File bins on a robot's tower have plain sheet side walls, and this part dresses the right-hand wall of each bin, as seen from the tower, hiding its fixings and giving it a smooth, full outside. Take the wall's outer face as z = 0, the tower's face as x = 0 and the bin's foot as y = 0: the area to be covered is 260 mm high and reaches 272 mm out at the foot and 202 mm at the top, and four posts with M4 threads end at z = 23 mm, at (40, 45), (165, 45), (40, 165) and (125, 165). It carries no load but may be knocked by people and boxes, must stay within the tower's width at z = 68 mm, and is needed 200 times a year.

This is a large, shallow, unloaded shell. At 200 a year vacuum forming in ABS needs only one simple mould, and the sheet's own surface is the finish.

The shell follows the bin's outline, starting 2 mm from the tower, and stands 43 mm out. It has 2 mm walls with 3° of draft. The 2 mm is a mean: forming stretches the sheet to about 1.7 times its area, so it must start about 3.5 mm thick. Its middle is sunk so that its inside rests on the four posts, and its rim stays 1 mm off the wall. A formed and trimmed rim scatters by about 0.5 mm, so with a gap of only 0.2 mm some rims would touch the wall and rattle.

A raised border runs along the top and the front, 62 mm wide at its foot and 18 mm high. It stiffens the two free edges, where knocks come. Its inner slope leans 30° and its edges are rounded, so the hot sheet doesn't thin much there. The sunk part runs out toward the tower and the foot.

The sheet is formed 8 mm deeper than needed and trimmed to a clean rim. The holes are 5 mm for M4 screws, to take up the scatter of formed parts.

CAD program (CadQuery, mm):

```python
"""Right cheek."""

import math
import cadquery as cq

FORM_SKIRT = 8  # formed shells are drawn this much deeper and trimmed
BIN_H = 260
BIN_LOW = 272
BIN_HIGH = 202
BIN_T = 2
CHEEK_OUT = 42  # from its rim, so 43 from the bin's wall
CHEEK_STANDOFF = 25
CHEEK_WALL = 2
CHEEK_BORDER = 62
CHEEK_GAP = 1  # it rests on its standoffs, not on its rim, which scatters by 0.5
CHEEK_PANEL = CHEEK_STANDOFF - BIN_T - CHEEK_GAP + CHEEK_WALL
CHEEK_SCREWS = [(40, 45), (165, 45), (40, 165), (125, 165)]


def cos(degrees):
    return math.cos(math.radians(degrees))


def tan(degrees):
    return math.tan(math.radians(degrees))


BIN_LEAN = math.degrees(math.atan((BIN_LOW - BIN_HIGH) / BIN_H))


def bin_front(z):
    """How far a bin stands out at this height."""
    return BIN_LOW - z * tan(BIN_LEAN)


def outline(left, low, inset, r_left, r_low, r_top):
    """The bin's side, inset from its top and its front, with rounded corners."""
    top = BIN_H - inset
    front = inset / cos(BIN_LEAN)
    corners = [(left, low), (bin_front(low) - front, low), (bin_front(top) - front, top), (left, top)]
    return (
        cq.Sketch()
        .polygon(corners + corners[:1])
        .vertices("<X").fillet(r_left).reset()
        .vertices(">XY").fillet(r_top).reset()
        .vertices(">X").fillet(r_low).reset()
    )


def sharp(edge, part):
    middle = edge.positionAt(0.5)
    a, b = (face.normalAt(middle) for face in part.Faces() if any(edge.isSame(e) for e in face.Edges()))
    return math.degrees(a.getAngle(b)) > 5


def cheek_skin(t):
    """x from the tower outward, y up, z away from the bin; z = 0 is the shell's rim, CHEEK_GAP off the bin's wall. A raised border runs along the top and the front."""
    draft, lean = 3, 30
    panel = CHEEK_PANEL - t

    inset = t - FORM_SKIRT * tan(draft)
    skin = (
        cq.Workplane("XY", origin=(0, 0, -FORM_SKIRT))
        .placeSketch(outline(2 + inset, inset, inset, 10 - inset, 20 - inset, 20 - inset))
        .extrude(CHEEK_OUT - t + FORM_SKIRT, taper=draft)
    )

    border = CHEEK_BORDER + t * tan(lean) - t / cos(lean)
    r_top = 4 + t / cos(lean) + panel * tan(lean)
    recess = (
        cq.Workplane("XY", origin=(0, 0, panel))
        .placeSketch(outline(-60, -60, border, 10, 10, r_top))
        .extrude(CHEEK_OUT - panel, taper=-lean)
    )
    skin = skin.cut(recess)

    # the foot of the border
    skin = skin.edges(cq.selectors.BoxSelector((12, 12, panel - 0.1), (300, 300, panel + 0.1))).fillet(4 + t)
    # every sharp edge from the panel up
    part = skin.val()
    return skin.edges().filter(lambda e: e.BoundingBox().zmin > panel - 0.1 and sharp(e, part)).fillet(7 - t)


def make_right_cheek():
    above_rim = cq.Workplane("XY").rect(3 * BIN_LOW, 3 * BIN_LOW).extrude(2 * CHEEK_OUT)
    screws = cq.Workplane("XY").pushPoints(CHEEK_SCREWS).circle(5 / 2).extrude(CHEEK_OUT)
    return cheek_skin(0).cut(cheek_skin(CHEEK_WALL)).intersect(above_rim).cut(screws)


result = make_right_cheek()
```
